Outer shell of a benchtop plating unit: it covers mains wiring and surrounds a hot well. Datum: turning axis at bench level, mm.

- Lower edge at z 32, over a floor plate; six cemented screw blocks, 20 wide and 24 high, hold it down.
- Screen window 130 × 76, centred at (−101, 14, 285), tilted 45° toward 62° in plan, under a 12 thick snap-on bezel; a 40 knob 87 below its centre.
- Cell axis at (113, −17). Well rim: 102.4 spigot, seat at z 126, six M3 screws on radius 55.
- Two 8 mm pins, 88 from the cell axis toward −87° and 15 either side, sunk 28 from z 212, guide a removable cell holder. A 50 N hand acts 133 from them.
- C14 inlet: cut-out 26.4 × 62 in a 3 thick panel, at (−20.5, −92, 78), facing rearward.
- M16 × 1.5 cable socket at (179, −73, 229), facing 50°.
- A service opening at the lower edge, below the two pins.
- A trim strip, 55 wide and 1.2 thick, is glued into the middle of the tower's front.
- The heads of the screen's four screws, on 147 × 80 about the window's centre, reach into the slope under the bezel.
- Flame-retardant, splash-proof from above; 150 a year.

Splashes and mains wiring call for a shell without seams, so tower, bridge, pedestal and column are one moulding in flame-retardant ABS. At 150 a year, three years spread the tool over 450 shells.

Walls are 4 mm with 0.55° of draft; the inlet's side opening has 1°. The wall thins to 3 mm there for the snaps. The slope is set back 12 mm to seat the bezel. Along the ridge the deck falls inward from that joint at 45°, with openings within 12 mm: through a dry joint a splash would seep in and drip on the power supply. So the bezel is bedded on a 2 mm bead of neutral-cure silicone sealant along its top edge and both sides; its lower edge stays open and drains sideways. Whenever the bezel comes off for service, a blade first cuts the bead, and a new one is laid before it goes back.

The column is a 94° sector between radii 72 and 104 about the cell, so it stands clear of the glass and still reaches the pins. Each pin sits in a 14 mm boss, with 2.5 mm ribs to both walls. Half of 50 N × 133 mm on a pin sunk 28 mm presses with 6 × 3325 / (8 × 28²) = 3.2 MPa, which ABS bears.

A pad thickens the wall to 6.5 mm for the M16 thread. Six recesses, 1.5 mm deep and closed by a ledge, fix the height of the screw blocks.

The model, in CadQuery:

```python
"""Housing."""

import math
import cadquery as cq

CLEAR = {3: 3.4, 4: 4.5, 5: 5.5}  # clearance holes, ISO 273
EDGE = 0.5  # broken edges and lead-ins
WALL = 4
DRAFT, DRAFT_Z, SLIDE_DRAFT = 0.55, 160, 1  # the walls lean in by DRAFT, and have their sizes at DRAFT_Z
SEAM = 0.4
BODY_Z = 32
TOWER_CORNER = (-56, -90)  # of the tower's back and the side toward the bridge
TOWER_TURN = 28
TOWER_W, TOWER_D, TOWER_BULGE, TOWER_ROUND = 178, 113, 23, 4
TOWER_TOP, RIDGE_Y, SLOPE_ANGLE = 322, 34, 45
BRIDGE_TOP, BRIDGE_COVE, CREASE, CREASE_ROUNDS = 124, 6, 2, (6, 3)  # the bridge bends away CREASE beyond the tower's side
CELL_X, CELL_Y, STATION_TURN = 113, -17, -87
PEDESTAL_R, PEDESTAL_TOP, WELL_HOLE_R = 62, 126, 51.5
COLUMN_R0, COLUMN_R1, COLUMN_HALF, COLUMN_TOP, COLUMN_ROUND = 72, 104, 47, 250, 1.5
NOTCH_HALF = 17.5
NOTCH_Z = 212
NOTCH_DRAFT = 4
HATCH_HALF = 21
HATCH_TOP = 125
HATCH_T = 2
DOOR_HALF = 17
DOOR_TOP = 118
STRIP_W, STRIP_T = 55, 1.2
BLOCK_W = 20
BLOCK_H = 24
BLOCK_SUNK, BLOCK_PLAY = 1.5, 0.2  # each in a moulded seat, whose ledge sets its height
GUIDE_D = 8
GUIDE_SUNK = 28
GUIDE_R = 88
GUIDE_Y = 15
GUIDE_BOSS_D = 14
RIB_T = 2.5
BEZEL_L = 104
BEZEL_T = 12
WINDOW_Y = 52
SCREEN_HOLES, DECK_OPENING = (147, 80), (134, 76)
SCREEN_HEAD_HOLE = 7
SNAP_X = 80
SNAP_Y = (26, 84)
SNAP_W = 10
SNAP_T = 1.5
KNOB_D = 40
KNOB_PLUG_D = 22
KNOB_WINDOW_Y = 121.5
KNOB_WINDOW_Z = 206
INLET_X = -20.5
INLET_Z = 78
INLET_W = 28.5
INLET_H = 66
INLET_CUT = (26.4, 62)
INLET_PANEL = 3
FLOOR_T = 3
RIM_SCREW_R = 55
RIM_SCREWS = 6
SOCKET_R = 86.5
SOCKET_Z = 229
SOCKET_FLATS = 22
SOCKET_THREAD = 16
SOCKET_L = 8
SOCKET_PAD = 2.5


def drafted(z):
    """How far the housing's walls stand in at that height."""
    return (z - DRAFT_Z) * math.tan(math.radians(DRAFT))


def at(place, x=0, y=0, z=0):
    return (place * cq.Location((x, y, z))).toTuple()[0]


def turned(angle):
    return cq.Location((0, 0, 0), (0, 0, 1), angle)


SPLAY = -drafted(BODY_Z)
FLOOR_TOP = BODY_Z + FLOOR_T
FRONT_R = ((TOWER_W / 2) ** 2 + TOWER_BULGE**2) / (2 * TOWER_BULGE)
FRONT_Y = TOWER_D + TOWER_BULGE - FRONT_R
TOWER = cq.Location((*TOWER_CORNER, 0)) * turned(-TOWER_TURN) * cq.Location((-TOWER_W / 2, 0, 0))  # x across, y from the back forward
SLOPE = TOWER * cq.Location((0, RIDGE_Y, TOWER_TOP), (1, 0, 0), -SLOPE_ANGLE)
CELL = cq.Location((CELL_X, CELL_Y, 0))
STATION = CELL * turned(STATION_TURN)
CREASE_X = TOWER_W / 2 + CREASE
CREASES = [at(TOWER, CREASE_X, y)[:2] for y in (0, FRONT_Y + math.sqrt(FRONT_R**2 - CREASE_X**2))]
BRIDGE_BACK, BRIDGE_FRONT = (crease[1] for crease in CREASES)
INLET = cq.Location((INLET_X, BRIDGE_BACK + drafted(INLET_Z), INLET_Z), (1, 0, 0), 90 - DRAFT)
SOCKET = STATION * turned(COLUMN_HALF) * cq.Location((SOCKET_R, -drafted(SOCKET_Z), SOCKET_Z), (1, 0, 0), DRAFT - 90)


def polar(r, angle):
    return r * math.cos(math.radians(angle)), r * math.sin(math.radians(angle))


SKIRT = [  # places on the housing's outline, with x pointing inward
    TOWER * cq.Location((-TOWER_W / 2, 98, 0)),
    *[TOWER * cq.Location((x, 0, 0)) * turned(90) for x in (-72, 72)],
    cq.Location((30, BRIDGE_FRONT, 0)) * turned(-90),
    cq.Location((34, BRIDGE_BACK, 0)) * turned(90),
    STATION * turned(COLUMN_HALF) * cq.Location((80, 0, 0)) * turned(-90),
]
BLOCKS = [place * cq.Location((WALL + drafted(FLOOR_TOP), 0, FLOOR_TOP)) for place in SKIRT]


def up(place, z):
    return place * cq.Location((0, 0, z))


def level(place, z=0):
    return cq.Workplane(cq.Plane(up(place, z)))


def cone(place, r0, r1, height):
    return cq.Solid.makeCone(r0, r1, height).moved(place)


def tapered(place, w, h, height, taper, corner=0):
    """A block standing on that place, whose sides lean in by taper; corner is the round at its foot."""
    grow = -height * math.tan(math.radians(taper))
    foot = cq.Sketch().rect(w, h)
    head = cq.Sketch().rect(w + 2 * grow, h + 2 * grow)
    if corner:
        foot = foot.vertices().fillet(corner).reset()
        head = head.vertices().fillet(corner + grow).reset()
    return level(place).placeSketch(foot, head.moved(cq.Location((0, 0, height)))).loft(ruled=True)


def sector(r, half, inset=0, z=0):
    """Part of a disc about +x, its flanks moved in by inset."""
    apex = inset / math.sin(math.radians(half))
    x, y = polar(r, half - math.degrees(math.asin(inset / r)))
    return cq.Workplane("XY", origin=(0, 0, z)).moveTo(apex, 0).lineTo(x, -y).threePointArc((r, 0), (x, y)).close()


def tower_plan(inset=0):
    """Tower and bridge at the housing's lower edge."""
    x = TOWER_W / 2
    back, front = CREASES
    plan = (
        cq.Workplane("XY", origin=(0, 0, BODY_Z))
        .moveTo(*back)
        .lineTo(CELL_X, BRIDGE_BACK)
        .lineTo(CELL_X, BRIDGE_FRONT)
        .lineTo(*front)
        .threePointArc(at(TOWER, 0, TOWER_D + TOWER_BULGE)[:2], at(TOWER, -x, TOWER_D)[:2])
        .lineTo(*at(TOWER, -x)[:2])
        .close()
        .val()
    )
    if not inset:
        for crease, size in zip(CREASES, CREASE_ROUNDS):
            corner = min(plan.Vertices(), key=lambda v: math.dist(v.toTuple()[:2], crease))
            plan = plan.fillet2D(size, [corner])
    return cq.Workplane("XY", origin=(0, 0, BODY_Z)).add(plan).toPending().offset2D(SPLAY - inset, "intersection")


def tower_body(inset=0):
    """Tower and bridge as one solid, or with inset the room in them. The round of the tower's edges runs on through the cove along the bridge."""
    x, far = TOWER_W / 2 - inset, 2 * TOWER_W
    top, deck = TOWER_TOP - inset / math.cos(math.radians(SLOPE_ANGLE)), BRIDGE_TOP - inset
    rise = math.tan(math.radians(SLOPE_ANGLE))
    roof = [(-RIDGE_Y, 0), (2 * TOWER_D, 0), (2 * TOWER_D, top - (2 * TOWER_D - RIDGE_Y) * rise), (RIDGE_Y, top), (-RIDGE_Y, top - 2 * RIDGE_Y / rise)]
    over_bridge = [(x - drafted(deck), deck), (far, deck), (far, far), (x - drafted(far), far)]
    under_roof = level(TOWER * cq.Location(cq.Plane.named("YZ")), -far).polyline(roof).close().extrude(2 * far)
    beside_tower = (
        level(TOWER * cq.Location(cq.Plane.named("XZ")), -far)
        .polyline(over_bridge)
        .close()
        .extrude(2 * far)
        .edges(cq.selectors.NearestToPointSelector(at(TOWER, x - drafted(deck), 0, deck)))
        .fillet(BRIDGE_COVE + inset)
    )
    tower = tower_plan(inset).extrude(TOWER_TOP, taper=DRAFT).intersect(under_roof).cut(beside_tower)
    if not inset:
        cove = cq.Vector(*polar(1, 90 - TOWER_TURN))

        def along_cove(e):
            return e.geomType() == "LINE" and abs(e.tangentAt(0).dot(cove)) > 1 - 1e-9

        tower = (
            tower.edges()
            .filter(lambda e: not along_cove(e) and e.Center().z > BRIDGE_TOP - 1 and e.Center().x < CELL_X - 1)
            .fillet(TOWER_ROUND)
        )
    return tower


def notch_wedge(inset=0, depth=0):
    """The room for the holder's tail: a wedge about the cell axis that widens upward."""
    x, y = polar(2 * COLUMN_R1, NOTCH_HALF)
    sections = []
    for z in (NOTCH_Z - depth, COLUMN_TOP + WALL):
        apex = (inset - (z - NOTCH_Z) * math.tan(math.radians(NOTCH_DRAFT))) / math.sin(math.radians(NOTCH_HALF))
        points = [cq.Vector(apex, 0, z), cq.Vector(apex + x, -y, z), cq.Vector(apex + x, y, z)]
        sections.append(cq.Wire.makePolygon(points, close=True))
    return cq.Solid.makeLoft(sections, True)


def station_body(inset=0):
    """Pedestal and column as one solid, or with inset the room in them."""
    grow, deck = SPLAY - inset, PEDESTAL_TOP - inset
    station = (
        sector(COLUMN_R1 + grow, COLUMN_HALF, -grow, BODY_Z)
        .extrude(COLUMN_TOP - inset - BODY_Z, taper=DRAFT)
        .cut(cone(cq.Location((0, 0, deck)), COLUMN_R0 + inset + drafted(deck), COLUMN_R0 + inset + drafted(COLUMN_TOP + 1), COLUMN_TOP + 1 - deck))
        .cut(notch_wedge(-inset, inset))
    )
    if not inset:
        station = station.edges().filter(lambda e: e.Center().z > deck + 1).fillet(COLUMN_ROUND)
    station = station.union(cone(cq.Location((0, 0, BODY_Z)), PEDESTAL_R + grow, PEDESTAL_R - inset - drafted(deck), deck - BODY_Z))
    return cq.Workplane(obj=station.val().moved(STATION))


def layer(place, r, proud, sunk, top, window):
    """A layer of a round, drafted wall of radius r, within a window in plan."""
    section = [(-(r - drafted(z) + out), z) for z, out in ((BODY_Z, -sunk), (BODY_Z, proud), (top, proud), (top, -sunk))]
    patch = cq.Workplane("XZ").polyline(section).close().revolve(360, (0, 0, 0), (0, 1, 0)).intersect(window)
    return cq.Workplane(obj=patch.val().moved(place))


def front_layer(proud, play, top):
    """The strip's place in the tower's front."""
    window = tapered(cq.Location((0, FRONT_R, 0)), STRIP_W + 2 * (play + drafted(0)), 2 * FRONT_R, top + 1, -DRAFT)
    return layer(TOWER * cq.Location((0, FRONT_Y, 0)), FRONT_R, proud, STRIP_T, top, window)


def bezel_seat(inset=0):
    """What is cut from the slope for the bezel."""
    return level(SLOPE * cq.Location((0, inset, -BEZEL_T - inset))).box(2 * TOWER_W, 2 * BEZEL_L, 2 * BEZEL_T, centered=(True, True, False))


BLOCK_LEAN = BLOCK_H * math.tan(math.radians(DRAFT))
GUIDES = [(GUIDE_R, -GUIDE_Y), (GUIDE_R, GUIDE_Y)]
DECK_WINDOWS = [(0, WINDOW_Y, *DECK_OPENING, 3)] + [(s * (SNAP_X + SNAP_T / 2 + 0.4), y, SNAP_T + 1.2, SNAP_W + WALL + 1, EDGE) for s in (-1, 1) for y in SNAP_Y]


def housing_room():
    room = tower_body(WALL).cut(bezel_seat(WALL)).union(station_body(WALL))

    # the wall is thinned for the inlet's snaps
    thinned = cq.Location((INLET_X, BRIDGE_BACK - SPLAY + INLET_PANEL + WALL, BODY_Z))
    room = room.union(tapered(thinned, INLET_W + 8, 2 * WALL, INLET_Z + INLET_H / 2 - BODY_Z, DRAFT))

    for x, y in GUIDES:  # bosses of the guide pins, ribbed to both walls
        foot = STATION * cq.Location((x, y, NOTCH_Z - GUIDE_SUNK - RIB_T))
        room = room.cut(cone(foot, GUIDE_BOSS_D / 2, GUIDE_BOSS_D / 2 + GUIDE_SUNK * math.tan(math.radians(DRAFT)), GUIDE_SUNK))
        room = room.cut(tapered(foot, COLUMN_R1 - COLUMN_R0 + 2 * WALL, RIB_T, GUIDE_SUNK, -DRAFT))

    # the pad for the socket's thread
    pad = SOCKET * cq.Location((0, SOCKET_FLATS / 2, 0), (1, 0, 0), 90)
    room = room.cut(tapered(pad, COLUMN_R1 - COLUMN_R0, 2 * (WALL + SOCKET_PAD), COLUMN_TOP - SOCKET_Z + SOCKET_FLATS / 2, -DRAFT))

    for block in BLOCKS:  # seats of the skirt blocks
        seat = block * cq.Location((drafted(BODY_Z) - drafted(FLOOR_TOP) - BLOCK_SUNK + WALL / 2, 0, -FLOOR_T))
        room = room.union(tapered(seat, WALL, BLOCK_W + 2 * (BLOCK_PLAY + BLOCK_LEAN), FLOOR_T + BLOCK_H, DRAFT))
    return room


drilled = True

housing = (
    tower_body()
    .cut(bezel_seat())  # seat of the bezel, which is bedded in sealant along its top edge and both sides
    .union(station_body())
    .cut(housing_room())
)

# the well, and the screws of its rim
housing = housing.cut(cone(up(STATION, PEDESTAL_TOP - WALL), WELL_HOLE_R, WELL_HOLE_R + 0.1, WALL))
housing = housing.cut(level(STATION, PEDESTAL_TOP).polarArray(RIM_SCREW_R, 0, 360, RIM_SCREWS).circle(CLEAR[3] / 2).extrude(-WALL))
for x, y in GUIDES:
    housing = housing.cut(cone(STATION * cq.Location((x, y, NOTCH_Z - GUIDE_SUNK)), GUIDE_D / 2 + 0.02, GUIDE_D / 2 + 0.28, GUIDE_SUNK))
housing = housing.cut(front_layer(1, SEAM, TOWER_TOP))  # the strip's channel has draft, and runs out at the top
housing = housing.cut(layer(STATION, COLUMN_R1, 1, HATCH_T, HATCH_TOP, sector(2 * COLUMN_R1, HATCH_HALF).extrude(HATCH_TOP + 1)))
housing = housing.cut(layer(STATION, COLUMN_R1, 0, WALL + 1, DOOR_TOP, sector(2 * COLUMN_R1, DOOR_HALF).extrude(DOOR_TOP + 1)))
housing = housing.cut(tapered(up(INLET, -WALL), *INLET_CUT, WALL + 1, -SLIDE_DRAFT, 2))

for x, y, width, length, corner in DECK_WINDOWS:
    place = cq.Location(at(SLOPE, x, y, -BEZEL_T - WALL / 2)) * turned(-TOWER_TURN)
    housing = housing.cut(
        tapered(
            up(place, -length / 2 - WALL),
            width - length * math.tan(math.radians(DRAFT)),
            length * math.cos(math.radians(SLOPE_ANGLE)),
            length + 2 * WALL,
            -DRAFT,
            corner,
        )
    )
knob_window = TOWER * cq.Location((0, KNOB_WINDOW_Y + KNOB_D / 2, KNOB_WINDOW_Z))
housing = housing.cut(tapered(knob_window, KNOB_PLUG_D + 0.2, KNOB_D, KNOB_D, -DRAFT, 8))

if drilled:
    screen = SLOPE * cq.Location((0, WINDOW_Y, -BEZEL_T))
    housing = housing.cut(level(screen).rarray(*SCREEN_HOLES, 2, 2).circle(SCREEN_HEAD_HOLE / 2).extrude(-WALL - 1))  # drilled in a jig
    housing = housing.cut(level(SOCKET).circle(SOCKET_THREAD / 2).extrude(-SOCKET_L))  # M16 x 1.5

result = housing
```
